This is the inner guard of a flush panelboard. With the door open, anyone works the breaker handles, and a 12 mm test finger must not reach live parts. The guard is fixed behind the trim and comes off with it.

Sizes in mm, from the centre of the trim's face:
- Trim: 1.5 thick, with an opening of 240 x 440. A door 1.2 thick shuts into it and needs a ledge behind.
- Branch breakers: two groups, each showing a face of 58 x 149.2, at x ±55, y -97. Main: 23 x 51, at y 93.5. Faces lie 29.5 deep, shoulders 32.
- Four M6 posts at ±95.5, ±194.5, with shoulders 31.2 deep.
- Latch bolt: 13 high, at y 0, reaching x -116, from 9.2 to 15.2 deep.
- Two hinge leaves, 20 high, at y ±158.5, flat behind the trim from x 120 outward.

Indoors, up to 40 °C; 5,000 a year.

The guard has to be a floor at the breakers' level and a ledge at the door's, so I make it a tray. It is blanked from 1.2 mm steel, folded on the brake, spot-welded to the trim while both are bare, and then powder-coated with it.

The floor's face lies 30 mm deep. Its back then rests on the posts' shoulders at 31.2 mm and clears the breakers' shoulders by 0.8 mm. Inside, the recess is 226 x 425 mm, which leaves the door a ledge 7 mm wide at the sides. The flanges reach 19 mm out, so about 12 mm of them lies behind the trim for spot welds.

Two windows of 60 x 151 mm leave about 1 mm round the branch breakers, and one of 24 x 52 mm leaves 0.5 mm round the main. The bolt's slot in the left wall is 28 x 9 mm, too narrow for the test finger. Two notches clear the hinge leaves. Mitred, relieved corners let all four sides fold from one blank.

The model, in FreeCAD:

```python
"""Dead front. A tray with mitred flanges that are spot-welded behind the trim; Z = 0 is the face of its floor."""

from math import sqrt

import FreeCAD as App
import Part
from FreeCAD import Vector

SHEET, BEND = 1.2, 1.2  # enclosure steel and its inside bend radius
CLEARANCE_HOLE = {2.5: 2.9, 3: 3.4, 4: 4.5, 5: 5.5, 6: 6.6, 8: 8.4}
TRIM_T = 1.5
TRIM_W = 400
TRIM_H = 655
MIDDLE = TRIM_H / 2
WELL_W, WELL_H, WELL_DEPTH = 226, 425, 30  # the dead front's recess, inside
WELL_FLANGE, MITRE_GAP, CORNER_GAP, CORNER_RELIEF = 19, 2, 0.2, 3.2
STRIKE_LONG, STRIKE_FROM, STRIKE_TO = 28, 8.5, 17.5  # the bolt's slot, from the trim's face
BRANCH_WINDOW_W, BRANCH_WINDOW_H, BRANCH_WINDOW_X, BRANCH_Z = 60, 151, 55, 230.5
MAIN_WINDOW_W, MAIN_WINDOW_H, MAIN_WINDOW_Z = 24, 52, 421
HINGE_X, HINGE_SPAN, HINGE_LONG, HINGE_PLAY = 118.5, 317, 20, 0.5
HINGE_NOTCH_FLANGE = 1.5
POST_X = 95.5
POST_Y = 194.5
POST_THREAD = 6
SIDES = (-1, 1)


def outline(corners, y):
    """A closed outline with rounded corners."""
    points = [Vector(c[0], y, c[1]) for c in corners]
    bends = []
    for i, corner in enumerate(corners):
        point = points[i]
        radius = corner[2] if len(corner) == 3 else 0
        before = (points[i - 1] - point).normalize()
        after = (points[(i + 1) % len(points)] - point).normalize()
        middle = point + (before + after) * (radius * (1 - sqrt(0.5)))
        bends.append((point + before * radius, middle, point + after * radius))
    edges = []
    for i, (start, middle, end) in enumerate(bends):
        edges.append(Part.LineSegment(bends[i - 1][2], start).toShape())
        if len(corners[i]) == 3:
            edges.append(Part.Arc(start, middle, end).toShape())
    return Part.Wire(edges)


def band(corners, reach):
    """A bent strip with that section in XZ, as long to either side of the middle."""
    return Part.Face(outline(corners, -reach)).extrude(Vector(0, 2 * reach, 0))


def lane(x0, x1, wide, start, end, y=0):
    """A block between two levels, centred on y."""
    return Part.makeBox(x1 - x0, wide, end - start, Vector(x0, y - wide / 2, start))


POSTS = [(i * POST_X, j * POST_Y) for i in SIDES for j in SIDES]
HINGES_Y = [side * HINGE_SPAN / 2 for side in SIDES]

fold, top = SHEET + BEND, WELL_DEPTH - TRIM_T
mitre = MITRE_GAP / sqrt(2)

floor = lane(BEND - WELL_W / 2, WELL_W / 2 - BEND, WELL_H - 2 * BEND, -SHEET, 0)
strips = []
for turn in range(0, 360, 90):
    out, half = (WELL_H / 2, WELL_W / 2) if turn % 180 else (WELL_W / 2, WELL_H / 2)
    lower = band([
        (out - 2 * fold, -SHEET),
        (out + SHEET, -SHEET, BEND + SHEET),
        (out + SHEET, fold),
        (out, fold),
        (out, 0, BEND),
        (out - 2 * fold, 0),
    ], half - BEND)
    upper = band([
        (out, fold),
        (out + SHEET, fold),
        (out + SHEET, top - SHEET, BEND),
        (out + 2 * fold, top - SHEET),
        (out + 2 * fold, top),
        (out, top, BEND + SHEET),
    ], half - CORNER_GAP)
    ear = [(out + reach, half + reach - mitre) for reach in (fold, WELL_FLANGE)]
    ear += [(x, -y) for x, y in reversed(ear)]
    points = [Vector(x, y, top - SHEET) for x, y in ear]
    flange = Part.Face(Part.makePolygon(points + points[:1])).extrude(Vector(0, 0, SHEET))
    for strip in (lower, upper, flange):
        strips.append(strip.rotated(Vector(0, 0, 0), Vector(0, 0, 1), turn))
tray = floor.multiFuse(strips).removeSplitter()

cuts = []
for i in SIDES:
    for j in SIDES:
        x, y = i * (WELL_W / 2 + SHEET), j * (WELL_H / 2 + SHEET)
        cuts.append(lane(x - CORNER_RELIEF, x + CORNER_RELIEF, 2 * CORNER_RELIEF, -fold / 2, fold / 2, y))
for side in SIDES:
    x = side * BRANCH_WINDOW_X
    cuts.append(lane(x - BRANCH_WINDOW_W / 2, x + BRANCH_WINDOW_W / 2, BRANCH_WINDOW_H, -SHEET, 0, BRANCH_Z - MIDDLE))
cuts.append(lane(-MAIN_WINDOW_W / 2, MAIN_WINDOW_W / 2, MAIN_WINDOW_H, -SHEET, 0, MAIN_WINDOW_Z - MIDDLE))
for x, y in POSTS:
    cuts.append(Part.makeCylinder(CLEARANCE_HOLE[POST_THREAD] / 2, SHEET, Vector(x, y, -SHEET)))
cuts.append(lane(-WELL_W / 2 - SHEET, -WELL_W / 2, STRIKE_LONG, WELL_DEPTH - STRIKE_TO, WELL_DEPTH - STRIKE_FROM))
for y in HINGES_Y:
    cuts.append(lane(HINGE_X - HINGE_NOTCH_FLANGE, TRIM_W, HINGE_LONG + HINGE_PLAY, top - SHEET, top, y))

result = tray.cut(cuts).removeSplitter()
Part.show(result)
```
